The robot pushes a 600 mm plastic sphere along a wire and has to be able to pull it back. Your part is the catch on the sphere that the robot's latch takes hold of.

All distances are from the sphere's centre, along the line to the latch's shaft, which is at 372 mm. The latch is a fork whose curved blade, up to 6 mm thick, swings in at 330 mm, square to that line. Its slot is 12 mm wide and flares to 28 at the tip. The fork's bridge passes 15 mm beside that line and its hub reaches in to 360 mm, so stay below 350 mm.

The shell is ASA, 3 mm thick, 300 mm in outside radius, with a 9 mm hole. An M8 screw from inside, through a brace and a 50 mm aluminium backing disc that lies against the shell, reaches 13 mm past the outer face. The pull is 200 N. The sphere stays outdoors for years. Five a year.

The catch lies on the line to the latch's shaft, so a pull runs straight through that shaft and has no lever to open the fork. That makes it a plain turned stud, of 6061, which stands years outdoors bare.

The groove is 12 mm wide and centred at 330 mm, so the 6 mm blade has 3 mm toward the shell for error. Toward the head it has only 1.9 mm: the blade curves about the shaft with its inside 39 mm from it, and the edge of the head's face, 9 mm off the line, is 37.1 mm from it. The neck is 10 mm, which fits the 12 mm slot; 200 N over 78 mm² is only 2.5 MPa. The curved blade meets the edge of the head's face first, and pulls from there toward the shaft. At the neck's shell end, 48 mm from the shaft, that pull has a lever of 48 × 9 / 37.1 = 11.6 mm, which adds 200 × 11.6 / 98 = 24 MPa of bending; 6061-T6 yields at about 240 MPa. Both edges of the groove have 2 mm chamfers that steer a blade arriving slightly off. The head is 22 mm across, wide enough to bear on both sides of the slot, and ends at 344 mm with a 4 mm chamfer.

The foot is 50 mm wide and hollowed to the shell's 300 mm radius. If the M8 screw is tightened to 5 kN, that is 5,000 / 1,900 mm² = 2.6 MPa on the plastic. The thread is blind, 15 mm deep from the foot's hollow face, so no water gets in through the stud. Some can creep in under the foot, which has no seal; the sphere's drain holes let it out.

The model, in CadQuery:

```python
"""Catch stud."""

import math
import cadquery as cq

NEAR, FAR = -1, 1
SIDES = (NEAR, FAR)
PITCH = {3: 0.5, 4: 0.7, 5: 0.8, 6: 1, 8: 1.25, 10: 1.5, 12: 1.75, 16: 2}  # ISO coarse
SPHERE_R = 300
SPHERE_X = -305
SEAT_D = 50
SEAT_T = 5
LATCH = (57, 86)
LATCH_R = math.hypot(LATCH[0] - SPHERE_X, LATCH[1])
FORK_REACH = 42
STUD_D, STUD_NECK_D, STUD_GROOVE, STUD_CHAMFER, STUD_HEAD_L = 22, 10, 12, 2, 8

STUD_GROOVE_RS = tuple(LATCH_R - FORK_REACH + s * STUD_GROOVE / 2 for s in SIDES)
STUD_TIP_R = STUD_GROOVE_RS[1] + STUD_HEAD_L
SEAT_LINE = [(SEAT_D / 2, SPHERE_R - 2), (SEAT_D / 2, SPHERE_R + SEAT_T)]
STUD_GROOVE_LINE = [(STUD_D / 2, STUD_GROOVE_RS[0] - STUD_CHAMFER), (STUD_D / 2 - STUD_CHAMFER, STUD_GROOVE_RS[0]), (STUD_NECK_D / 2, STUD_GROOVE_RS[0]),
                    (STUD_NECK_D / 2, STUD_GROOVE_RS[1]), (STUD_D / 2 - STUD_CHAMFER, STUD_GROOVE_RS[1]), (STUD_D / 2, STUD_GROOVE_RS[1] + STUD_CHAMFER)]
STUD_LINE = [*SEAT_LINE, (STUD_D / 2, SPHERE_R + SEAT_T), *STUD_GROOVE_LINE, (STUD_D / 2, STUD_TIP_R - 4), (STUD_D / 2 - 4, STUD_TIP_R)]
STUD_HOLE_D, STUD_HOLE_DEPTH = 8, 16
STUD_HOLE_PITCH = PITCH[STUD_HOLE_D]

stud = (
    cq.Workplane("XZ")
    .polyline([(0, STUD_LINE[0][1]), *STUD_LINE, (0, STUD_LINE[-1][1])])
    .close()
    .revolve(360, (0, 0), (0, 1))
)
sphere = cq.Workplane("XY").sphere(SPHERE_R).rotate((0, 0, 0), (1, 0, 0), 90)

# Blind tapped hole, with its tap drill running two pitches deeper
hole_plane = cq.Workplane("XY", origin=(0, 0, SPHERE_R - 1))
thread = hole_plane.circle(STUD_HOLE_D / 2).extrude(STUD_HOLE_DEPTH)
tap_drill = hole_plane.circle((STUD_HOLE_D - STUD_HOLE_PITCH) / 2).extrude(STUD_HOLE_DEPTH + 2 * STUD_HOLE_PITCH)

result = stud.cut(sphere).cut(thread).cut(tap_drill)
```
